- Carries a wheel gearmotor in the side wall of a robotic mower's sealed tub, and lines it up with the axle housing outside.
- Datum: axle centre on the tub's outer face; z outward.
- Tub: bore 48.65 mm, narrowing inward by 0.5 degrees a side; land out to 56 mm. Screw holes at (±25, ±25), each in an 8.4 mm boss behind the face.
- Gearbox: 42 mm across, face at z = 0, pilot 25 x 1.5 mm, four M4 threads on a 35 mm circle.
- Axle housing: face at z = 4, recess 48.6 mm across with six moulded crush ribs that leave 47.86 mm. Its own O-ring, in a groove from 50.6 to 56 mm across, seals on the plate's outer face. Its four screws pass into the tub's holes.
- The motor goes in first, with its socket facing forward, and must keep that angle until the housing is screwed on.
- Torque 6 N m peak. Rain and hosing outside.
- 60,000 a year.

Three things must share one axis: tub, gearbox and housing. A single moulded plate with a spigot on each side does that. PBT with 30% glass takes up little water, so its fits stay true in the wet.

The plate is 62 mm square and 4 mm thick. Inward, a 48 mm spigot 5 mm long enters the tub's bore. Outward, a 47.9 mm spigot just bites the housing's ribs, which removes the play. The gearbox's pilot sits in a 25.1 mm hole.

The peak torque loads each gearbox screw with 6 / (4 x 0.0175) = 86 N, and each tub screw with about 42 N.

The plate has no screws of its own into the tub, so two 3 mm pegs stand astride one tub boss with 0.15 mm of clearance. They hold the motor's angle until the housing follows. A groove 1.5 mm deep in the inner face takes a 2 mm O-ring against the tub's land. The outer face stays flat around its spigot, for the housing's O-ring.

CAD program (build123d, mm):

```python
"""Motor flange. Takes the gearbox's pilot and screws; one spigot centres it in the tub, the other centres the axle housing. Two pegs astride a boss of the tub clock it."""

import math
from build123d import *

DRAFT = 1.5
CLEAR = 4.3
FLANGE_THICK = 4
FLANGE_SIZE = 62
FLANGE_SCREW = 25
GEARBOX_PILOT = 25
GEARBOX_CIRCLE = 35
SPIGOT_D, ORING_GROOVE = 48, (25.3, 28, 1.5)  # O-ring 50 x 2, stretched on the groove's inner wall
FLANGE_BOSS = 8.4
CLOCK_PEG = 3
CUT = Mode.SUBTRACT


def lean(height, degrees=DRAFT):
    return height * math.tan(math.radians(degrees))


def ring_of(radius, count, first=0):
    return [(radius * math.cos(a), radius * math.sin(a)) for a in (math.radians(first + 360 * k / count) for k in range(count))]


def shifted(points, inset):
    """The corners of a polygon, moved in by inset; a corner's radius follows."""
    flat = [Vector(p[0], p[1]) for p in points]
    turn = math.copysign(1, sum(a.cross(b).Z for a, b in zip(flat, flat[1:] + flat[:1])))
    out = []
    for p, a, b, c in zip(points, flat[-1:] + flat, flat, flat[1:] + flat[:1]):
        u, v = (b - a).normalized(), (c - b).normalized()
        q = b + Vector(0, 0, turn).cross(u + v) * (inset / (1 + u.dot(v)))
        out.append((q.X, q.Y, max(p[2] - inset * turn * math.copysign(1, u.cross(v).Z), 0.3) if len(p) > 2 and p[2] else 0))
    return out


def outline(points, inset=0.0, z=0.0):
    """A closed wire through corners (x, y) or (x, y, radius)."""
    points = shifted(points, inset)
    flat, corners = [Vector(p[0], p[1], z) for p in points], []
    for p, a, b, c in zip(points, flat[-1:] + flat, flat, flat[1:] + flat[:1]):
        u, v = (a - b).normalized(), (c - b).normalized()
        half = math.radians(u.get_angle(v)) / 2
        reach = p[2] / math.tan(half)
        corners.append((b + u * reach, b + (u + v).normalized() * (p[2] / math.sin(half) - p[2]), b + v * reach))
    edges = []
    for p, corner, after in zip(points, corners, corners[1:] + corners[:1]):
        edges += ([Edge.make_three_point_arc(*corner)] if p[2] else []) + [Edge.make_line(corner[2], after[0])]
    return Wire(edges)


def peg(x, y, d, z0, z1, draft=0.0, at=Plane.XY):
    """A round post or hole, d across at z0; it narrows by the draft on its way to z1."""
    base, high = Plane((x, y, z0), z_dir=(0, 0, z1 - z0)), abs(z1 - z0)
    return at * (Solid.make_cone(d / 2, d / 2 - lean(high, draft), high, base) if draft else Solid.make_cylinder(d / 2, high, base))


def spun(points, x=0, y=0, at=Plane.XY):
    """A body of revolution from its half section (radius, z) or (radius, z, corner radius)."""
    return at * Solid.revolve(Plane.XZ * Face(outline(points)), 360, Axis.Z).translate((x, y, 0))


FLANGE_SCREWS = [(i * FLANGE_SCREW, j * FLANGE_SCREW) for i in (-1, 1) for j in (-1, 1)]


def oring_groove(z, way):
    inner, outer, deep = ORING_GROOVE
    return spun([(inner, z), (outer, z), (outer, z + way * deep), (inner, z + way * deep)])


astride = ring_of((FLANGE_BOSS + CLOCK_PEG) / 2 + 0.15, 2, 135)
with BuildPart() as flange:
    with BuildSketch():
        RectangleRounded(FLANGE_SIZE, FLANGE_SIZE, 6.5)
    extrude(amount=FLANGE_THICK, taper=DRAFT)
    add(spun([(21.4, 0), (SPIGOT_D / 2, 0), (SPIGOT_D / 2 - 0.1, -4.5), (SPIGOT_D / 2 - 0.6, -5), (21.5, -5)]))
    add(spun([(21.6, FLANGE_THICK), (SPIGOT_D / 2 - 0.05, FLANGE_THICK), (SPIGOT_D / 2 - 0.05, FLANGE_THICK + 2), (SPIGOT_D / 2 - 0.5, FLANGE_THICK + 2.5), (21.7, FLANGE_THICK + 2.5)]))
    add([spun([(0, 0), (CLOCK_PEG / 2, 0), (CLOCK_PEG / 2 - 0.05, -3.4), (CLOCK_PEG / 2 - 0.6, -4), (0, -4)], FLANGE_SCREW + u, FLANGE_SCREW + v) for u, v in astride])
    add(oring_groove(0, 1), mode=CUT)
    add([peg(0, 0, GEARBOX_PILOT + 0.1, 0, FLANGE_THICK, -0.5)] + [peg(u, v, CLEAR + 0.2, 0, FLANGE_THICK) for u, v in FLANGE_SCREWS + ring_of(GEARBOX_CIRCLE / 2, 4)], mode=CUT)

result = flange.part
```
